Three small optical sensors, 3 g each, have to be held beside an instrument's lift, within reach of a flag on its carriage. The support is fixed to the rear face of a column, whose right side is 38 mm from the machine's middle, by two M4 threads 22 mm right of the middle and 50 mm apart in height. The sensors face forward with their backs 25 mm behind that rear face, centred 82.75 mm right of the middle; each has two M3 holes side by side, 19 mm apart, and their heights from the lower thread are −99, +44 and +71 mm, each to be adjustable by 5 mm up and down. The flag passes in front of them, up to 19 mm behind the column's rear face, and a cover's inner face is 123.5 mm from the middle. Forty a year are needed, for dry indoor use.

Since the sensors weigh almost nothing, the support only has to keep its shape. One strip of 1.5 mm DC01, 200 mm high, carries all three, so one part and two screws do the work of three brackets.

Two folds make it a Z. The first flat lies on the column with two 4.5 mm holes; the web runs straight back just outside the column's right side; the second flat has its front face 25 mm behind the column and ends 100 mm from the middle, which leaves 23.5 mm to the cover. The web also stiffens the strip along its height, which matters for the lowest sensor, 99 mm below the nearest screw.

Each sensor has a pair of upright slots, 3.4 mm wide with 10 mm between end centres, for the 5 mm each way. Zinc plating is enough indoors.

The part in build123d (millimetres):

```python
"""Switch strip, upright as fitted.

x runs to the right from the machine's middle, and y back, with the column's rear face at 230.
The part has z = 0 at its lower edge, 115 under the lower thread; the heights among the constants count from 160 below that edge.
"""

from build123d import *

CLEARANCE = {3: 3.4, 4: 4.5, 5: 5.5, 6: 6.6, 10: 11}
SHEET, BEND_R = 1.5, 1.5
COLUMN_X = 38
COLUMN_REAR = 230
ROD_X = 62
STROKE = 130
RISE = 52
DIP = 25  # the carriage's rise at which the flag reaches the dip sensor, the middle one
DROP = STROKE - RISE
LOBE = 20
FLAG_Z = 269
FLAG_BELOW, FLAG_ABOVE = 15, 25  # 40 long: it needs 33 to stay in the dip sensor's beam, set at its lowest, up to the lift's upper stops
FLAG_X = ROD_X + LOBE
LIMIT_X = FLAG_X + SHEET / 2
LIMIT_Y = 255
LIMIT_PITCH = 19
LIMIT_ZS, LIMIT_SLOT = (FLAG_Z - FLAG_BELOW - DROP, FLAG_Z + FLAG_ABOVE + DIP, FLAG_Z + FLAG_ABOVE + RISE), 10  # lower, dip and upper sensor
STRIP_XS, STRIP_Z, STRIP_TOP, STRIP_SCREWS = (12, 100), 160, 360, [(22, 275), (22, 325)]
UP = (0, 0, 1)
RIGHT = (1, 0, 0)
BACK = (0, 1, 0)
FRONT = (0, -1, 0)
HANGING = (Align.CENTER, Align.CENTER, Align.MAX)
SIDES = (-1, 1)


def on(normal, points):
    """Places on a face that looks along normal; holes and screws go in against it."""
    return [Location(Plane(p, x_dir=BACK if normal[0] else RIGHT, z_dir=normal)) for p in points]


def upright(y, points, normal):
    """Places (x, z) on a wall across the cabinet."""
    return on(normal, [(x, y, z) for x, z in points])


def drilled(places, d, depth):
    with Locations(*places):
        Cylinder(d / 2, depth, align=HANGING, mode=Mode.SUBTRACT)


def bent(points, thickness=SHEET, radius=BEND_R, plane=Plane.XY):
    """The section of a bent sheet, from the corners of its middle line and its inside radius."""
    with BuildSketch(plane) as section:
        with BuildLine():
            FilletPolyline(*points, radius=radius + thickness / 2)
        trace(line_width=thickness)
    return section.sketch


web, foot, face = COLUMN_X + SHEET / 2, COLUMN_REAR + SHEET / 2, LIMIT_Y + SHEET / 2
with BuildPart() as strip:
    extrude(bent([(STRIP_XS[0], foot), (web, foot), (web, face), (STRIP_XS[1], face)]), STRIP_TOP - STRIP_Z, dir=UP)
    drilled(upright(COLUMN_REAR, [(x, z - STRIP_Z) for x, z in STRIP_SCREWS], FRONT), CLEARANCE[4], SHEET)
    with BuildSketch(Plane.XZ.offset(-LIMIT_Y)):
        with Locations([(LIMIT_X + s * LIMIT_PITCH / 2, z - STRIP_Z) for z in LIMIT_ZS for s in SIDES]):
            SlotCenterToCenter(LIMIT_SLOT, CLEARANCE[3], rotation=90)
    extrude(amount=-SHEET, mode=Mode.SUBTRACT)

result = strip.part
```
